- With three others, this bush guides the upper half of a stamping die on 25 mm posts, without play.
- Between post and bush rolls a cage 71 mm long with 3 mm balls. They need a 31 mm track and have 0.005 mm of preload.
- Heights are from the underside of the upper shoe, which is 32 mm thick and has a 37 mm bore for the bush.
- The stroke is 25 mm, 200 to 400 times a minute, reaching 520 mm/s.
- The cage rests on a soft spring. Left alone, its top would stand 28.4 mm above the underside with the ram at the bottom. Once in the bush, it moves half as far as the ram.
- At least 20 mm of cage must stay on the track at the top of the stroke.
- The bush must pick up the cage by itself when the halves are closed.
- Below the shoe, neighbouring plates come within 22.5 mm of the axis.
- Light oil; 80 bushes a year.

Balls run directly on the bore, so it must be hard and round: 100Cr6, turned, hardened and ground to 31 mm.

The length below the shoe follows from the cage. With L mm hanging down, (28.4 + L - 25) / 2 of the cage is inside at the top of the stroke. L = 47 gives 25 mm. The lowest 3 mm is lead-in, so about 22 mm runs on the true track.

That lead-in widens the mouth by 1 mm in diameter, with a small chamfer at the end, so the preloaded balls enter gradually.

The upper 30 mm is a 37.03 mm seat, a press fit of 0.03 mm in the shoe. Its end tapers for pressing in. Below it the body is 39 mm, which leaves a 1 mm shoulder that sets the height against the shoe and stays 3 mm clear of the plates alongside. An undercut 0.3 mm deep lets the grinding wheel run out, so that the shoulder seats flat. It runs right up to the shoulder: 36.4 mm in diameter over the first 2 mm of the seat. A plain round groove of 1 mm radius would miss the corner: between groove and shoulder a ring 0.27 mm wide would stay at the full 37.03 mm, where the wheel can't finish it, and it could hold the shoulder off the shoe. The corner radius is at most 0.3 mm, so that it ends inside the shoe's 37 mm bore. The wall there is still 2.7 mm.

CAD program (OpenSCAD, mm):

```openscad
// Guide bush.

$fn = 96;

BREAK = 0.3;  // chamfer at both ends of the bore
PRESS = 0.03;
UNDERCUT_L = 2;  // run-out for the grinding wheel, right up to the shoulder
UNDERCUT_DEPTH = 0.3;
UNDERCUT_R = 0.3;  // at most, so that the corner clears the shoe's bore
BUSH_BORE = 31;
BUSH_D = 39;
BUSH_H = 47;
BUSH_SEAT_D = 37;
BUSH_SEAT_L = 30;

// A round body from its half section, as [diameter, z], with undercuts that start at ground shoulders.
module turned(outline, undercuts = []) {
    rotate_extrude()
        difference() {
            polygon([for (p = outline) [p[0] / 2, p[1]]]);
            for (u = undercuts)
                translate([u[0] / 2 - UNDERCUT_DEPTH + UNDERCUT_R, u[1]])
                    hull()
                        for (x = [0, 1], z = [UNDERCUT_R, UNDERCUT_L - UNDERCUT_R])
                            translate([x, z])
                                circle(r = UNDERCUT_R);
        }
}

seat = BUSH_SEAT_D + PRESS;

turned(
    [
        [BUSH_BORE + 1 + 2 * BREAK, -BUSH_H],
        [BUSH_D - 1, -BUSH_H],
        [BUSH_D, 0.5 - BUSH_H],
        [BUSH_D, 0],
        [seat, 0],
        [seat, BUSH_SEAT_L - 2],
        [seat - 1, BUSH_SEAT_L],
        [BUSH_BORE + 2 * BREAK, BUSH_SEAT_L],
        [BUSH_BORE, BUSH_SEAT_L - BREAK],
        [BUSH_BORE, 3 - BUSH_H],
        [BUSH_BORE + 1, BREAK - BUSH_H]
    ],
    [[BUSH_SEAT_D, 0]]
);
```
